Four wheels carry our ceiling vehicle, and each has a spring-applied brake inside it. Design the hub; we build 300 vehicles a year, so 1,200 hubs.

z runs along the axle, outward from the hub's inner face.

- Tyre: polyurethane, cast on, 70 mm inside, 80 mm outside, 24 mm wide.
- Two 6001 bearings (12 × 28 × 8 mm) at z 0 to 8 and 12 to 20, on a fixed axle. Its washer and screw head reach z 23.95.
- The brake is fixed to the frame, 64 mm across, and ends at z 19.7. Its magnet has a 34 mm bore up to z 12; beyond that the fixed plates have 44 mm bores.
- Brake disc: z 14.6 to 17.1, shifting by a few tenths of a millimetre as it closes and wears. It must slide on the hub and turn with it. Its hole is a 35.1 mm square with corners cut to 42.1 mm across.

Braking torque is 2.2 N m. At a rail fork one wheel carries 500 N.

The brake fills the wheel, so the hub is a cup round it: 66 mm inside, 1 mm clear of the brake, with a 3 mm web at the outer end that leaves 1.3 mm behind it.

That makes the rim only 2 mm thick and 21 mm long beyond the web. I chose stainless 303 because it is nearly three times as stiff as aluminium, and the rim must not close on the brake under 500 N.

The boss in the middle is 33 mm across where it passes the magnet's 34 mm bore. From z 13 it becomes a 35 mm square, corners trimmed to 42 mm, on which the disc slides. The torque puts about 2,200 / (4 × 11.6) = 47 N on each flat.

The bearing seats are 27.98 mm, a light press, since the outer rings turn under the load and would creep if loose. A 4 mm lip between them sets their spacing. The 24 mm length just hides the axle's screw.

Outside and bores are turned; the cup is then milled, because a lathe can't cut the square.

The model, in FreeCAD:

```python
"""Wheel hub. A cup over the brake, open at its inner face, z = 0."""

import FreeCAD as App
import Part
from FreeCAD import Vector

BEARING = {"626": (6, 19, 6), "F688": (8, 16, 5), "6001": (12, 28, 8), "6002": (15, 32, 9), "6004": (20, 42, 12), "6200": (10, 30, 9)}
SEAT_PRESS = 0.02
MINIATURE_PRESS = 0.005  # a pressed ring of a bearing under 10 bore
WHEEL_HUB_D = 70
WHEEL_W = 24
WHEEL_BEARINGS = (0, 12)
BRAKE_D = 64
BRAKE_BORE = 34
HUB_WEB, HUB_SQUARE, HUB_CORNERS, HUB_SQUARE_Z = 3, 35, 42, 13  # the square on the hub's boss turns the disc


def rod(diameter, span):
    start, end = span
    return Part.makeCylinder(diameter / 2, end - start, Vector(0, 0, start))


def turned(profile):
    """Revolves corners (radius, z) about z."""
    points = [Vector(r, 0, z) for r, z in profile]
    face = Part.Face(Part.makePolygon(points + points[:1]))
    return face.revolve(Vector(0, 0, 0), Vector(0, 0, 1), 360)


def bored(start, *steps, lead=0.3):
    """A bore through, along z from start, in steps (diameter, up to z), with a lead-in at both mouths."""
    profile, z = [], start
    for diameter, end in steps:
        profile += [(diameter / 2, z), (diameter / 2, end)]
        z = end
    first, last = profile[0][0], profile[-1][0]
    return turned([(0, start), (first + lead, start), (first, start + lead), *profile[1:-1], (last, z - lead), (last + lead, z), (0, z)])


def bearing_seat(number):
    bore, outside, _ = BEARING[number]
    return outside - (SEAT_PRESS if bore >= 10 else MINIATURE_PRESS)


def wheel_hub_blank():
    (_, outside, width), seat = BEARING["6001"], bearing_seat("6001")
    bore = bored(0, (seat, width), (outside - 4, WHEEL_BEARINGS[1]), (seat, WHEEL_W))
    return rod(WHEEL_HUB_D, (0, WHEEL_W)).cut(bore)


def hub_square(span, play=0):
    start, end = span
    side = HUB_SQUARE + play
    square = Part.makeBox(side, side, end - start, Vector(-side / 2, -side / 2, start))
    return square.common(rod(HUB_CORNERS + play, span))


blank, floor = wheel_hub_blank(), WHEEL_W - HUB_WEB
room = rod(BRAKE_D + 2, (0, floor))
room = room.cut(rod(BRAKE_BORE - 1, (0, floor)))
room = room.cut(hub_square((HUB_SQUARE_Z, floor)))

result = blank.cut(room)
Part.show(result)
```
